The bell is the rotating shell of a drone motor. It carries the magnets round a fixed stator and drives the propeller on its top.

Datum: the motor's mounting face, z = 0. The stator is 22 mm across, at z = 6 to 13, with windings up to z = 14.6 between 7 and 10 mm from the axis. A steel ring, 26.76 outside, 24.4 inside and 8 high, is bonded in at z = 4.5 to 12.5. Fourteen arc magnets, each 18° wide, 1 thick and 8 high, are bonded inside it at z = 5.5 to 13.5, evenly spaced. The shaft's seat is 5.03 mm in diameter with a flange under it at z = 14.3. The propeller's hub sits at z = 17.5.

Peak torque is 0.2 N m and top speed 29,000 rpm. The windings need cooling air. Stay within 30 mm diameter and above z = 4. 4,000 a year.

Runout is the main risk at 29,000 rpm, so the skirt, the ring's seat and the shaft's bore are turned in one chucking. The metal is 7075-T6, which lets the skirt be only 0.6 mm thick round the steel ring, at 28 mm outside.

The magnets stand 1 mm above the steel ring. I use that: fourteen seats, 18.6° wide, are milled in the bell just above the ring. They form a comb that sets the magnets' spacing and height while the glue cures.

The roof's underside is at z = 15.2, 0.6 mm over the windings. Six vents let air through and leave spokes 1.6 mm wide. At 0.2 N m each spoke takes 2.9 N at its outer end, 5.9 mm from its root. There it is 2.3 mm deep, so the stress is about 17 MPa. A 10 mm boss under the roof lengthens the shaft's bore to 3.2 mm for the press fit.

The part in CadQuery (millimetres):

```python
"""Motor bell."""

import math

import cadquery as cq

STATOR_H = 7
STATOR_Z = 6
COIL_OUT = 10
MAGNET_H = 8
MAGNETS = 14
MAGNET_SPAN = 18
MAGNET_Z = STATOR_Z + (STATOR_H - MAGNET_H) / 2
COMB_BORE, COMB_D, COMB_SPAN, COMB_CORNER = 23.2, 26.2, MAGNET_SPAN + 0.6, 1  # the bell's seats that set the magnets' pitch and height
FLUX_D = 26.8
FLUX_H = 8
BELL_D, BELL_Z, BELL_EAVE, BELL_RIM, BELL_TOP, BELL_ROOF = 28, 4.5, 15.6, 16.6, 17.5, 15.2
BELL_SEAT_D = 12
BOSS_D, BOSS_Z = 10, 14.3  # the boss under the bell's roof, into which the shaft is pressed
VENTS, VENT_IN, VENT_OUT, VENT_CORNER, SPOKE_W = 6, 5.6, 11.5, 1.2, 1.6
SHAFT_D = 5
EDGE = 0.3


def turned(points):
    """A solid of revolution about z from (radius, z) points."""
    return cq.Workplane("XZ").polyline(points).close().revolve(360, (0, 0, 0), (0, 1, 0))


def sector(inner, outer, span, z, height, inset=0):
    """A piece of a ring, centred on the x axis, its straight sides moved in by inset."""
    def corner(radius, side):
        angle = side * (math.radians(span / 2) - math.asin(inset / radius))
        return radius * math.cos(angle), radius * math.sin(angle)

    return (
        cq.Workplane("XY", origin=(0, 0, z))
        .moveTo(*corner(inner, -1))
        .lineTo(*corner(outer, -1))
        .threePointArc((outer, 0), corner(outer, 1))
        .lineTo(*corner(inner, 1))
        .threePointArc((inner, 0), corner(inner, -1))
        .close()
        .extrude(height)
    )


def vent():
    """One window between two spokes of the bell."""
    room = sector(VENT_IN, VENT_OUT, 360 / VENTS, BELL_ROOF, BELL_TOP - BELL_ROOF, SPOKE_W / 2)
    return room.edges("|Z").fillet(VENT_CORNER)


def magnet_seat():
    """One gap between two teeth of the bell's comb."""
    room = sector(COIL_OUT, COMB_D / 2, COMB_SPAN, MAGNET_Z, MAGNET_H)
    return room.edges("|Z").edges(">X").fillet(COMB_CORNER)


skirt, bore = BELL_D / 2, SHAFT_D / 2
bell = turned([(bore + EDGE, BOSS_Z), (BOSS_D / 2, BOSS_Z), (BOSS_D / 2, BELL_ROOF),
               (COMB_BORE / 2, BELL_ROOF), (COMB_BORE / 2, BELL_Z + FLUX_H), (FLUX_D / 2, BELL_Z + FLUX_H),
               (FLUX_D / 2, BELL_Z), (skirt, BELL_Z), (skirt, BELL_EAVE), (skirt - (BELL_RIM - BELL_EAVE), BELL_RIM),
               (BELL_SEAT_D / 2, BELL_TOP), (bore, BELL_TOP), (bore, BOSS_Z + EDGE)])
window, seat = vent(), magnet_seat()
for i in range(VENTS):
    bell = bell.cut(window.rotate((0, 0, 0), (0, 0, 1), i * 360 / VENTS))
for i in range(MAGNETS):
    bell = bell.cut(seat.rotate((0, 0, 0), (0, 0, 1), i * 360 / MAGNETS))

result = bell
```
